- Holds battery, power board and two skin electrodes inside the forearm of a prosthetic arm. 100 a year.
- Datum: centre of the limb socket's flat end, 30 mm across; z points to the hand, y to the battery side.
- Socket end: four M3 threads at x ±6, y ±9. Outside, the flat rounds off at 14 mm radius into the taper, which is 62.8 mm across at z −28.
- Battery: 36.5 × 18.5 × 70 mm, 100 g, centred at y 13, from z 8 to 78. It needs about 2 mm of padding all round and must come out for replacement.
- Board: 54 × 42 mm, back face at y −3; screws at x ±23, z 9 and 25.
- Electrodes: 18 wide, 27 high, 10 thick, centred at z −28 on the +x and −x sides. They pass through windows in the socket's 3 mm wall, which tapers 9°, and must press lightly on the skin.
- Room: a round bore, 80 mm at z 0 and 64 mm at z 80, there centred at y 8.

One piece has to be a battery box, a board mount and two springs, in a shape that follows a tapered socket. Sintered PA12 does this without tooling and bends without cracking.

- **Legs:** two strips, 12 mm wide and 1.5 mm thick, run down the socket 0.3 mm clear of it. Each ends in a pocket for an electrode. They are long enough to flex, so they press the electrodes inward.
- **Foot:** a 2 mm disc takes the four screws. Two of them lie under the battery, so that the foot cannot hinge about the front pair. Two 6.3 mm holes in the box's floor let their heads and the driver through.
- **Box:** 1.5 mm walls stand 2.1 mm off the battery for foam. Three ribs carry the floor down to the foot.
- **Top:** two bosses take tapping screws for a bar that keeps the battery in. A shallow groove locates the bar.
- **Board:** four 6 mm posts with holes for tapping screws hold it beside the battery.

CAD program (CadQuery, mm):

```python
"""Pack carrier. Stands on the inner socket's end with pack and power board. Its two springy legs press the electrodes through their windows onto the skin.
The brief's datum, the centre of the socket's flat end, lies at (0, -9, -144) here; the axes point the same way."""

import math
import cadquery as cq

FIT = 0.2  # a free fit
FAR = 150
SEAM_GAP = 0.3
BOSS_D = 5
LINER_TOP, LINER_WALL = -144, 3
LINER_GAP = 0.3  # for the scatter of its formed wall
LINER_CONE, LINER_FLAT, LINER_DOME = 9, 15, 14  # half angle, radius of the flat end, and of dome
LINER_SCREW = (3, 5)
ELECTRODE, ELECTRODE_Z = (18, 27, 10), -172
CARRIER_WALL, CARRIER_LEG, CARRIER_FOOT = 1.5, 12, 2
CARRIER_SCREWS, CARRIER_ACCESS = [(x, y) for y in (-18, 0) for x in (-6, 6)], 6.3  # the rear pair lies under the pack, and goes in through holes in its floor
PACK, PACK_AT, PACK_FOAM = (36.5, 18.5, 70), (0, 4, -101), (4, 14, 3)
PACK_GAP, HOLSTER_TOP, PACK_BAR = 2.1, -112, (9, 2, 2)  # the gap is the foam as squeezed; the bar: width, thickness and how far it lies behind the middle
TAPPING_HOLE = (1.75, 8.5)
POWER_BOARD_AT = (0, -12, -118)
POWER_BOARD_SCREWS = [(x, y) for x in (-23, 23) for y in (-17, -1)]

(w, h, t), (_, y, z), wall, middle = ELECTRODE, PACK_AT, CARRIER_WALL, -9
half, deep = PACK[0] / 2 + PACK_GAP, PACK[1] / 2 + PACK_GAP
floor, top = z - PACK[2] / 2 - PACK_GAP, z + PACK[2] / 2 + PACK_GAP
cone = math.radians(LINER_CONE)
PACK_BAR_AT = (0, y + PACK_BAR[2], top)
PACK_SCREWS = [(side * (half + BOSS_D / 2), 0) for side in (-1, 1)]


def cone_radius(z):
    """Of the inner socket, round the limb."""
    return LINER_FLAT + LINER_DOME / math.cos(cone) + (LINER_TOP - LINER_DOME - z) * math.tan(cone)


def liner_skin(gap):
    """The end of the inner socket's outer body, down to the electrodes' middle, grown by a gap."""
    r = LINER_DOME + gap

    def dome(angle):
        return (LINER_FLAT + r * math.cos(angle), LINER_TOP - LINER_DOME + r * math.sin(angle))

    return (
        cq.Workplane("YZ", origin=(0, middle, 0))
        .moveTo(0, ELECTRODE_Z)
        .lineTo(cone_radius(ELECTRODE_Z) + gap / math.cos(cone), ELECTRODE_Z)
        .lineTo(*dome(cone))
        .threePointArc(dome((cone + math.pi / 2) / 2), (LINER_FLAT, LINER_TOP + gap))
        .lineTo(0, LINER_TOP + gap)
        .close()
        .revolve(360, (0, 0, 0), (0, 1, 0))
    )


def rounded(width, height, radius):
    return cq.Sketch().rect(width, height).vertices().fillet(radius)


# legs
legs = cq.Workplane("XY", origin=(0, middle, ELECTRODE_Z)).rect(2 * FAR, CARRIER_LEG).extrude(FAR)
carrier = liner_skin(LINER_GAP + wall).cut(liner_skin(LINER_GAP)).intersect(legs)

# electrode windows
for side in (1, -1):
    place = cq.Workplane(
        cq.Plane(
            origin=(side * cone_radius(ELECTRODE_Z), middle, ELECTRODE_Z),
            xDir=(0, side, 0),
            normal=(side * math.cos(cone), 0, math.sin(cone)),
        )
    ).workplane(offset=-LINER_WALL - 1)
    start = LINER_WALL + 1 + LINER_GAP + FIT
    frame = (
        place.workplane(offset=start)
        .placeSketch(rounded(w + 2 * wall, h + 2 * wall, 3))
        .extrude(t / 2 + wall - start)
    )
    window = place.placeSketch(rounded(w + 0.2, h + 0.2, 2.1)).extrude(t)
    carrier = carrier.union(frame).cut(window)

# foot, and the ribs that carry the holster
carrier = carrier.union(
    cq.Workplane("XY", origin=(0, middle, LINER_TOP)).circle(LINER_FLAT - 0.5).extrude(CARRIER_FOOT)
)
for x in (-half / 2, 0, half / 2):
    rib = (
        cq.Workplane("YZ", origin=(x - 1, 0, 0))
        .polyline([(y - deep, LINER_TOP + 1), (0, LINER_TOP + 1), (y + deep, floor - wall), (y - deep, floor - wall)])
        .close()
        .extrude(2)
    )
    carrier = carrier.union(rib)

# holster
holster = (
    cq.Workplane("XY", origin=(0, y, floor - wall))
    .placeSketch(rounded(2 * (half + wall), 2 * (deep + wall), 2))
    .extrude(HOLSTER_TOP - floor + wall)
)
sides = (
    cq.Workplane("XY", origin=(0, y + PACK_BAR[2] / 2, HOLSTER_TOP))
    .rect(2 * (half + wall), PACK_FOAM[1] + PACK_BAR[2])
    .extrude(top + 1 - HOLSTER_TOP)
)
carrier = carrier.union(holster).union(sides)

# bosses and seat of the pack's bar
bar = cq.Workplane("XY", origin=PACK_BAR_AT)
for at in PACK_SCREWS:
    boss = bar.center(*at).placeSketch(rounded(BOSS_D, BOSS_D, 1)).extrude(-TAPPING_HOLE[1] - wall)
    carrier = carrier.union(boss)
carrier = carrier.cut(bar.pushPoints(PACK_SCREWS).circle(TAPPING_HOLE[0] / 2).extrude(-TAPPING_HOLE[1]))
carrier = carrier.cut(bar.rect(2 * FAR, PACK_BAR[0] + 2 * SEAM_GAP).extrude(1))

# posts of the power board
board = cq.Workplane("XZ", origin=POWER_BOARD_AT).pushPoints(POWER_BOARD_SCREWS)
carrier = carrier.union(board.circle(3).extrude(-9)).cut(board.circle(TAPPING_HOLE[0] / 2).extrude(-9))

# room for the pack
carrier = carrier.cut(cq.Workplane("XY", origin=(0, y, floor)).rect(2 * half, 2 * deep).extrude(-floor))

# screw holes in the foot, and access to the rear pair
carrier = carrier.cut(
    cq.Workplane("XY", origin=(0, 0, LINER_TOP))
    .pushPoints(CARRIER_SCREWS)
    .circle((LINER_SCREW[0] + 3 * FIT) / 2)
    .extrude(CARRIER_FOOT)
)
carrier = carrier.cut(
    cq.Workplane("XY", origin=(0, 0, floor))
    .pushPoints(CARRIER_SCREWS[2:])
    .circle(CARRIER_ACCESS / 2)
    .extrude(-wall)
)

result = carrier
```
